This shaft carries the rotor of a small drone motor at up to 7,000 rpm. With heights from the motor's mounting face, it runs in two bearings of 2 mm bore, at 1.1 to 3.6 mm and 6 to 8.5 mm, whose outer rings are already pressed in. The rotor's cap has a 2 mm bore from 9.4 to 12.2 mm and must not slip. Directly above sits the propeller's adapter, with a 2 mm bore 6 mm deep and two opposed M2 set screws at 14.1 mm. Under the lower bearing go a 0.3 mm washer and a size 1.5 E-clip, 0.4 mm thick; there is free space down to −0.8 mm. The shaft takes 22 mN·m, 1.6 N of lift and 8 N down in a hard landing, and needs a small, steady end play. Number a year: 8,000.

Three fits on a nominal 2 mm pin decide this piece. The journal is 1.99 mm, so it slides into bearings that are already seated. The length in the cap is 2.02 mm, a press fit. The top is 1.98 mm, so it passes through the cap first and then slips into the adapter.

A collar 2.9 mm across and 0.9 mm long stops the cap and stands on the upper inner ring, where it takes the landing load. The lift is held by the clip, in a groove 1.5 mm in diameter. The distance from collar to groove leaves 0.1 mm of end play, so both are turned in one chucking.

Two flats, 1.6 mm apart and 2.4 mm long, give the set screws a seat. Even on a 1.6 mm core, 22 mN·m means only 27 MPa. Stainless 420 can be hardened and ground, which keeps these fits true. The whole shaft is 17.4 mm long.

The model, in build123d:

```python
"""Motor shaft."""

from build123d import *

BASE_H = 8.5
BASE_RECESS = 1.1
BEARING_BORE = 2
RING_Z = 3.8
RING_H = 6.6
CAP_Z = RING_Z + RING_H
CAP_T = 0.8
CAP_SPIGOT = 1
CAP_BOSS_H = 1
SHAFT_D, SHAFT_LOW, SHAFT_HIGH = 2, -0.4, 17
SHAFT_PRESS, SHAFT_PLAY, SHAFT_CHAMFER = 0.02, 0.02, 0.2
JOURNAL_D = BEARING_BORE - 0.01  # it slides in the inner rings, since the outer ones are pressed
SHOULDER_D, SHOULDER_TOP = 2.9, CAP_Z - CAP_SPIGOT  # the shaft's collar stands on the upper inner ring, and the cap is pressed down on to it
END_PLAY = 0.1  # set by collar and clip groove, which are turned together
WASHER_T = 0.3
CLIP_GROOVE_D = 1.5
CLIP_T = 0.4
CLIP_GROOVE_W = 0.45
CLIP_Z = BASE_RECESS - END_PLAY - WASHER_T - CLIP_T
ADAPTER_Z = CAP_Z + CAP_T + CAP_BOSS_H
ADAPTER_H = 3.8
FLAT_AF = 1.6
FLAT_W = 2.4
SET_SCREW_Z = ADAPTER_Z + ADAPTER_H / 2


def half_section(points):
    """Draws the (radius, z) outline, to be turned about the z axis."""
    with BuildSketch(Plane.XZ) as outline:
        Polygon(*points, align=None)
    return outline.sketch


r, tight, free, c = JOURNAL_D / 2, (SHAFT_D + SHAFT_PRESS) / 2, (SHAFT_D - SHAFT_PLAY) / 2, SHAFT_CHAMFER
with BuildPart() as shaft:
    revolve(half_section([
        (0, SHAFT_LOW), (r - c, SHAFT_LOW), (r, SHAFT_LOW + c), (r, CLIP_Z), (CLIP_GROOVE_D / 2, CLIP_Z), (CLIP_GROOVE_D / 2, CLIP_Z + CLIP_GROOVE_W), (r, CLIP_Z + CLIP_GROOVE_W),
        (r, BASE_H), (SHOULDER_D / 2, BASE_H), (SHOULDER_D / 2, SHOULDER_TOP), (tight, SHOULDER_TOP), (tight, ADAPTER_Z),
        (free, ADAPTER_Z), (free, SHAFT_HIGH - c), (free - c, SHAFT_HIGH), (0, SHAFT_HIGH)]), Axis.Z)
    with Locations((FLAT_AF / 2 + r / 2, 0, SET_SCREW_Z), (-FLAT_AF / 2 - r / 2, 0, SET_SCREW_Z)):
        Box(r, SHAFT_D, FLAT_W, mode=Mode.SUBTRACT)

result = shaft.part
```
